- Joins a prosthetic foot to the shin and lets a prosthetist tilt the shin 7° each way.
- Datum: centre of the alignment dome; heights upward.
- Above: a receiver seats on a dome of 25 mm radius, on a ring 27 to 34 mm across. Its four M8 set screws bear on a four-sided pyramid, 16.5 mm across at height 35.5, narrowing downward at 14° a side.
- Below: a steel leaf, 8 mm thick and 34 mm wide, its flat top at height 3. The flat runs from 18 mm ahead of the datum to 19 mm behind. Two 9 mm holes lie 7 mm behind the datum, 9 mm to either side.
- Load: 1,226 N upward, 142 mm ahead of the datum, at every step.
- Sweat and splashes.
- 3,000 a year.

The neck under the pyramid decides the material. With a 3.2 mm root radius it is 12 mm square. 1,226 N × 142 mm is 174 N·m, which gives about 600 MPa if the dome takes no share. Stainless 420 tempered to 850 MPa of yield stays elastic at that and resists sweat; its life under repeated steps is to be tested.

It is turned with its dome, then the four faces are milled. The body is 44 mm across, so it spans the whole length of the leaf's flat.

Toe load tips the piece about the front end of that flat. The two M8 threads, 25 mm behind it, then share 1,226 × 124 / 25 = 6.1 kN, or 3 kN each. They are blind and 10 mm deep, so the dome stays whole above them. The front half has no threads, so it is hollowed 10 mm deep from below to save weight. The hollow's corners are rounded.

CAD program (CadQuery, mm):

```python
"""Foot pyramid."""

import math
import cadquery as cq


def tan(degrees):
    return math.tan(math.radians(degrees))


PITCH = {2: 0.4, 2.5: 0.45, 3: 0.5, 4: 0.7, 5: 0.8, 6: 1, 8: 1.25}
DOME_R = 25
PYRAMID_W, PYRAMID_D, PYRAMID_ROOT, PYRAMID_ROOT_R, PYRAMID_TOP, PYRAMID_TAPER = 16.5, 18.5, 23, 3.2, 35.5, 14  # the modular prosthetic pyramid


def on_dome(d):
    return d / 2, math.sqrt(DOME_R ** 2 - d * d / 4)


FOOT_HOLLOW, HOLLOW_R = (35, 10), 2  # diameter and depth under the foot's dome
FOOT_PYRAMID_D, FOOT_PYRAMID_Z = 44, 3
FOOT_BOLTS, FOOT_BOLT_DEPTH = [(7, -9), (7, 9)], 10


def blind_thread(at, m, depth):
    pitch = PITCH[m]
    r = (m - pitch) / 2
    end = depth + 2 * pitch
    return (
        cq.Workplane("XZ")
        .polyline([(0, 0), (m / 2, 0), (m / 2, depth), (r, depth), (r, end), (0, end + r / tan(70))])
        .close()
        .revolve(360, (0, 0), (0, 1))
        .translate(at)
    )


def pyramid_flank():
    """The room beside one face of a pyramid."""
    root = PYRAMID_W / 2 - (PYRAMID_TOP - PYRAMID_ROOT) * tan(PYRAMID_TAPER)
    corners = [(root, PYRAMID_ROOT), (DOME_R, PYRAMID_ROOT), (DOME_R, PYRAMID_ROOT + DOME_R), (root + DOME_R * tan(PYRAMID_TAPER), PYRAMID_ROOT + DOME_R)]
    return (
        cq.Workplane("XZ")
        .polyline(corners)
        .close()
        .extrude(PYRAMID_D, both=True)
        .edges("<X")
        .fillet(PYRAMID_ROOT_R)
    )


def foot_hollow():
    """A pocket in a piece's underside, with a rounded floor."""
    r = FOOT_HOLLOW[0] / 2
    return (
        cq.Workplane("XY", origin=(0, 0, FOOT_PYRAMID_Z))
        .moveTo(0, r)
        .threePointArc((-r, 0), (0, -r))
        .close()
        .extrude(FOOT_HOLLOW[1])
        .edges("|Z")
        .fillet(5.5)
        .faces(">Z")
        .edges()
        .fillet(HOLLOW_R)
    )


pyramid = (
    cq.Workplane("XZ")
    .moveTo(0, PYRAMID_TOP)
    .lineTo((PYRAMID_D - 1) / 2, PYRAMID_TOP)
    .lineTo(PYRAMID_D / 2, PYRAMID_TOP - 0.5)
    .lineTo(*on_dome(PYRAMID_D))
    .threePointArc(on_dome((PYRAMID_D + FOOT_PYRAMID_D) / 2), on_dome(FOOT_PYRAMID_D))
    .lineTo(FOOT_PYRAMID_D / 2, FOOT_PYRAMID_Z)
    .lineTo(0, FOOT_PYRAMID_Z)
    .close()
    .revolve(360, (0, 0), (0, 1))
)

flank = pyramid_flank()
for angle in (0, 90, 180, 270):
    pyramid = pyramid.cut(flank.rotate((0, 0, 0), (0, 0, 1), angle))

pyramid = pyramid.cut(foot_hollow())
for x, y in FOOT_BOLTS:
    pyramid = pyramid.cut(blind_thread((x, y, FOOT_PYRAMID_Z), 8, FOOT_BOLT_DEPTH))

result = pyramid
```
